A robot's cables pass through the middle of a joint whose motor shaft spins round them. This part shields them and carries the output's angle to an encoder at the rear. Distances run rearward from the front face of the output's boss.

- Boss: 22 mm bore, four M2 threads on a 43 mm circle from 0°.
- Load: its 49 H7 bore surrounds the space ahead of the boss and is centred by this part.
- Cable bundle: 11 mm, moving as the joint turns.
- Motor shaft: 19.5 mm bore from 4.5 to 110 mm, 3,030 rpm. No contact allowed.
- Encoder hub: 17 mm bore, slid on from behind to start at 111 mm, with some room for setting. Two M2.5 set screws act at 115.4 mm, at 0° and 90°.
- Bearing: 17 x 26 x 5, from 118 to 123 mm.
- Rear cover: 17.6 mm opening, ending at 135.5 mm.
- 800 are needed yearly.

The cap and tube are one piece, so no joint between them can slip. 6061-T6 is drilled through first, then turned against the tailstock, because a tube 138 mm long would bend under the tool. Anodising hardens the surface that the cables rub.

The bore is 12.5 mm with broken edges. Outside, an 18.5 mm body leaves 0.5 mm a side to the spinning shaft and 3 mm of wall. Near the rear it steps down to 16.98 mm for the hub and bearing. The step lies 0.7 mm ahead of the hub's place, as room for setting it.

Two flats, about 0.4 mm deep, give the set screws a square seat. Their burrs stay below the round surface, so the hub still slides off.

The cap is 49 mm h7 and 2.5 mm thick. Its 21.97 mm pilot centres it on the boss, and four M2 countersunk screws stay below its face.

The model, in OpenSCAD:

```openscad
// Cable tube. The cap and its tube, which shields the user's cables and turns the output encoder.
//
// z = 0 is the cap's front face, 2.5 mm ahead of the boss's front face, and z runs rearward.
// A station (..._AT) is a distance rearward from a plane 11 mm behind the boss's front face.

$fn = 96;
eps = 0.01;

PILOT = 0.03;  // play of a spigot, taken off the shaft
REGISTER = 0.02;  // play of the encoder hub and the bearing on the tube, taken off the tube
EDGE = 0.3;  // broken edge
LEAD = 0.5;  // lead-in chamfer
SCREW_D = 2;
CLEAR_D = 2.4;
SUNK_HEAD = 2.24;  // head diameter over thread diameter
SINK = 0.05;  // countersunk heads lie this far under the face
CAP_D = 49;
CAP_L = 2.5;
BORE_D = 12.5;
BOSS_L = 3;
BAND_L = 4;
COVER_L = 19.5;
OUTPUT_AT = -8;
BARREL_END = 97;
BOSS_AT = OUTPUT_AT - BOSS_L;
CAP_AT = BOSS_AT - CAP_L;
COVER_AT = BARREL_END + 2 * BAND_L;
END_AT = COVER_AT + COVER_L;

CAP_PCD = 43;
CAP_ANGLES = [0, 90, 180, 270];
SET_SCREW_ANGLES = [0, 90];
CAP_PILOT_D = 22;
CAP_PILOT_L = 1;
TUBE_BODY_D = 18.5;
TUBE_D = 17;
SETTING_ROOM = 0.7;  // the step between them leaves the output encoder's hub this room to be set
WEB_AT = 106;
CODE_L = 1.5;
CODE_GAP = 0.4;
CODE_DISC_L = 1.5;
HEAD_L = 1.6;
SENSOR_L = 1;
OUTPUT_CODE_AT = WEB_AT - HEAD_L - SENSOR_L - CODE_GAP - CODE_L;
OUTPUT_HUB_AT = OUTPUT_CODE_AT - CODE_DISC_L;
SET_SCREW_AT = 104.4;
FLAT_L = 4;
FLAT_DEPTH = 0.4;
FLAT_R = TUBE_D / 2 - FLAT_DEPTH;

// Half section: radius, station.
module half_section() {
    bore_r = BORE_D / 2;
    cap_r = CAP_D / 2;
    pilot_r = (CAP_PILOT_D - PILOT) / 2;
    body_r = TUBE_BODY_D / 2;
    tube_r = (TUBE_D - REGISTER) / 2;
    pilot_end = BOSS_AT + CAP_PILOT_L;
    step_at = OUTPUT_HUB_AT - SETTING_ROOM;

    polygon([
        [bore_r, CAP_AT + EDGE], [bore_r + EDGE, CAP_AT],
        [cap_r - 0.4, CAP_AT], [cap_r, CAP_AT + 0.4],
        [cap_r, BOSS_AT - 0.2], [cap_r - 0.2, BOSS_AT],
        [pilot_r, BOSS_AT],
        [pilot_r, pilot_end - 0.2], [pilot_r - 0.2, pilot_end],
        [body_r, pilot_end],
        [body_r, step_at],
        [tube_r, step_at],
        [tube_r, END_AT - LEAD], [tube_r - LEAD, END_AT],
        [bore_r + LEAD, END_AT], [bore_r, END_AT - LEAD]
    ]);
}

// Countersunk clearance hole, drilled rearward from z = 0.
module countersunk(size, d, depth) {
    mouth = SUNK_HEAD * size + 2 * SINK;
    sink_l = (mouth - d) / 2;
    translate([0, 0, -eps])
        cylinder(d = d, h = depth + 2 * eps);
    translate([0, 0, -eps])
        cylinder(r1 = mouth / 2 + eps, r2 = d / 2, h = sink_l + eps);
}

difference() {
    translate([0, 0, -CAP_AT])
        rotate_extrude()
            half_section();

    // a flat for each set screw
    for (a = SET_SCREW_ANGLES)
        rotate([0, 0, a])
            translate([FLAT_R, -TUBE_D / 4, SET_SCREW_AT - CAP_AT - FLAT_L / 2])
                cube([2 * FLAT_DEPTH, TUBE_D / 2, FLAT_L]);

    for (a = CAP_ANGLES)
        rotate([0, 0, a])
            translate([CAP_PCD / 2, 0, 0])
                countersunk(SCREW_D, CLEAR_D, CAP_L);
}
```
